A pair of cabinet doors meets in the middle, and this post is what they close against. It rises from the front face of a 40 mm high cross tube; take that face as y = 0, the tube's underside as z = 0 and the doors' meeting line as x = 0. The closed doors' rear edges lie at y = −10 and reach from z = 2 to z = 485. The right door's latch tongue turns in behind the post at z = 197, with its front at y = 1 and its tip at x = −1. A magnet for the left door has an M4 stud 8 mm long, at x = −12, z = 435. Someone may pull the locked door with 200 N. A drawer passes above z = 505. Yearly need: 200.

The gap between door edges and latch tongue fixes the depth: a 10 mm post touches the doors and leaves the tongue 1 mm to turn. Standard 40 × 10 mm S235 flat bar therefore fits without machining its faces. It is sawn to 487 mm, so the doors meet it over their full height and the drawer still clears it.

The bar is welded to the cross tube over its lowest 40 mm and is free above. A 200 N pull at the latch acts 157 mm above the weld. The stress is 200 × 157 / (40 × 10² / 6) = 47 MPa, well inside S235.

A width of 40 mm gives the tongue 21 mm of overlap and leaves room for the magnet on the other side. The magnet's stud goes into one M4 thread straight through the bar.

CAD program (build123d, mm):

```python
"""Door post. Here y = 0 is the face that the doors close against; the cross tube's front face is y = 10."""

from functools import cache
from build123d import *

SILL_Z = 115
LUG_ZS = (109, 602)
CATCH_Z = 550
Y = Vector(0, 1, 0)
CUT = Mode.SUBTRACT
STANDING = (Align.CENTER, Align.CENTER, Align.MIN)


def about(size, middle=0):
    return middle - size / 2, middle + size / 2


def block(x, y, z, mode=Mode.ADD):
    with Locations((sum(x) / 2, sum(y) / 2, sum(z) / 2)):
        Box(abs(x[1] - x[0]), abs(y[1] - y[0]), abs(z[1] - z[0]), mode=mode)


def rods(d, points, way, length, mode=Mode.ADD):
    with Locations(*[Plane(origin=p, z_dir=way) for p in points]):
        Cylinder(d / 2, length, align=STANDING, mode=mode)


def holes(d, points, way, depth):
    rods(d, points, way, depth, CUT)


@cache
def make_door_post():
    with BuildPart() as part:
        block(about(40), (0, 10), (0, LUG_ZS[1] - SILL_Z))
        holes(4, [(-12, 0, CATCH_Z - SILL_Z)], Y, 10)
    return part.part


result = make_door_post()
```
